Beds stand end to end at 800 mm pitch on a concrete floor, over 10 mm of grout, and guide a 2.6 t welding portal. Any bed must fit any place. We need 500 a year.

Datum: rail centreline and mid-length; x points to the rack.
- Rail: 34 wide, M8 screws every 80 from y = ±40.
- Rack: 24 wide, middle at x = 142; M6 screws at x = 139, every 200 from y = ±100.
- Rail and rack lie on one level, 27 above the floor.
- Carriages sweep x = ±35, from 7.5 above that level. The pinion turns at x = 177, radius 27, from 5 above it.
- Buffer stops: M12 at x = ±28, y = ±305 and ±365.
- Switch dogs: M6 at x = 58, y = ±320 and ±360.

The pinion pushes with 5 kN along the rack and 1.8 kN toward the rail. The site uses M16 floor anchors and levels each bed before grouting.

Rail and rack must stay parallel over joints between beds, so each bed carries its own straight edges. I cut it from 20 mm S235 plate by laser, 799 long to leave a 1 mm gap, and mill both seats 3 deep in one set-up.

Each seat is 3 wider than its rail or rack, which is pushed against the shoulder on the side away from the pinion. At the rack, that shoulder takes the 1.8 kN; the screws only clamp. The seats run out at both ends, so no corner radius is in the way. The top stands 3 above the seats, still 2 below the pinion.

Under the rail 17 mm remains, about two diameters of thread for M8. The anchors stand at x = -51 and 223, outside carriage and pinion, which makes the bed 315 wide. Four M12 jack screws beside them level it. Every bed has the threads for stops and dogs, so there is one part to stock.

CAD program (FreeCAD, mm):

```python
"""Track bed."""

import FreeCAD as App
import Part
from FreeCAD import Vector

TRAVEL_STROKE = 2200
OVERTRAVEL = 25  # from each end of a working stroke to its buffer
CLEARANCE = {3: 3.4, 4: 4.5, 5: 5.5, 6: 6.6, 8: 9, 10: 11, 12: 13.5, 16: 18}

RAIL_W = 34
RAIL_PITCH = 80
RACK_SIZE = 24
RACK_HOLES = 200
BUFFER = (80, 40, 12, 30)
STOP_SCREWS = [(x, y) for x in (20, 80) for y in (-28, 28)]
DOG = (70, 25, 25)
DOG_TRIP = 5
DOG_SCREWS = (-20, 20)


def in_a_row(length, pitch):
    count = round(length / pitch)
    return [(k - (count - 1) / 2) * pitch for k in range(count)]


BED_THICK = 20
BED_LENGTH = 800
BED_Y = 200
BED_X = (-70, 245)
BED_SEAT = 3
GROUT = 10
BED_TOP = GROUT + BED_THICK
SEAT_Z = BED_TOP - BED_SEAT
FOOT_PLATE_HALF = (118, 520)
TRACK_RACK_X = 142
TABLE_ENDS = (-FOOT_PLATE_HALF[1], 2 * BED_Y + FOOT_PLATE_HALF[1])
TRACK_STOP_Y = (TABLE_ENDS[1] - TABLE_ENDS[0] + TRAVEL_STROKE) / 2 + OVERTRAVEL + BUFFER[1]
TRAVEL_SWITCH = Vector(58, BED_Y, BED_TOP)  # it rides on the portal; the dogs lie in its path
TRACK_DOG_Y = TRAVEL_STROKE / 2 + DOG_TRIP + DOG[0] / 2
ANCHORS = [(x, y) for x in (-51, 223) for y in (-250, 250)]
JACKS = [(x, 0.8 * y) for x, y in ANCHORS]


def on_its_bed(y):
    return y - BED_LENGTH * round(y / BED_LENGTH)


def holes(d, spots):
    """Round holes through the bed."""
    return [Part.makeCylinder(d / 2, BED_THICK + 2, Vector(x, y, GROUT - 1)) for x, y in spots]


bed = Part.makeBox(BED_X[1] - BED_X[0], BED_LENGTH - 1, BED_THICK, Vector(BED_X[0], 0.5 - BED_LENGTH / 2, GROUT))
corners = [e for e in bed.Edges if e.BoundBox.ZLength > BED_THICK / 2]
bed = bed.makeFillet(3, corners)

# the seats of the rail and the rack run out at both ends
cuts = [Part.makeBox(w + 3, BED_LENGTH + 30, BED_SEAT + 1, Vector(x - w / 2, -BED_LENGTH / 2 - 15, SEAT_Z))
        for x, w in ((0, RAIL_W), (TRACK_RACK_X, RACK_SIZE))]
cuts += holes(CLEARANCE[16], ANCHORS)
cuts += holes(12, JACKS)
# rail and rack screws
cuts += holes(8, [(0, y) for y in in_a_row(BED_LENGTH, RAIL_PITCH)])
cuts += holes(6, [(TRACK_RACK_X - 3, y) for y in in_a_row(BED_LENGTH, RACK_HOLES)])
# stop and dog screws
cuts += holes(12, [(y, side * (on_its_bed(TRACK_STOP_Y) + x)) for side in (-1, 1) for x, y in STOP_SCREWS])
cuts += holes(6, [(TRAVEL_SWITCH.x, side * on_its_bed(TRACK_DOG_Y) + x) for side in (-1, 1) for x in DOG_SCREWS])

result = bed.cut(cuts).removeSplitter()
Part.show(result)
```
